Eighty of these a year go into ladling robots, two in each, to lift a belt-drive motor while its belt is tensioned and then clamp it. Measured from the motor's shaft, two M10 screws come through upright slots in a plate 50 mm below and 85 mm to either side, and two M8 jack screws push up from underneath at 55 mm to either side, 10 mm out from the plate's face; together they lift about 920 N of belt pull and weight. The motor's pulley has a flange of 33.6 mm radius, and the belt runs 15.5 mm out from the plate.

One bar can join both M10 screws, bridge their slots like a long washer, and give the jack screws something to push on. It is laser-cut from 12 mm S235, 196 × 24 mm, with two 11 mm holes 170 mm apart.

The belt and pulley set the section. At 12 mm thick the bar passes under the belt with 3.5 mm to spare. Its upper edge lies 38 mm below the shaft, 4.4 mm clear of the pulley's flange.

Each jack screw lifts 460 N, 30 mm inboard of the nearest M10 screw. That bends the bar with 13.8 N m, or 13,800 / (12 × 24² / 6) = 12 MPa, so it stays straight and both screws rise together.

The part in build123d (millimetres):

```python
"""Jack bar. The origin is the bar's middle, 50 mm below the motor's shaft; y is up, and z runs out from the plate's face."""

from build123d import *

CLEAR = {3: 3.4, 4: 4.5, 5: 5.5, 6: 6.6, 8: 9, 10: 11, 12: 13.5, 16: 17.5}
ADAPTER_W = 196
ADAPTER_SCREWS = (170, 100)
JACK_BAR = (ADAPTER_W, 24, 12)


def holes(points, d):
    with Locations(*points):
        Circle(d / 2, mode=Mode.SUBTRACT)


ADAPTER_UPPER, ADAPTER_LOWER = ([(side * ADAPTER_SCREWS[0] / 2, row * ADAPTER_SCREWS[1] / 2) for side in (-1, 1)] for row in (1, -1))

with BuildPart() as bar:
    with BuildSketch():
        RectangleRounded(*JACK_BAR[:2], 3)
        holes([(x, 0) for x, _ in ADAPTER_LOWER], CLEAR[10])
    extrude(amount=JACK_BAR[2])

result = bar.part
```
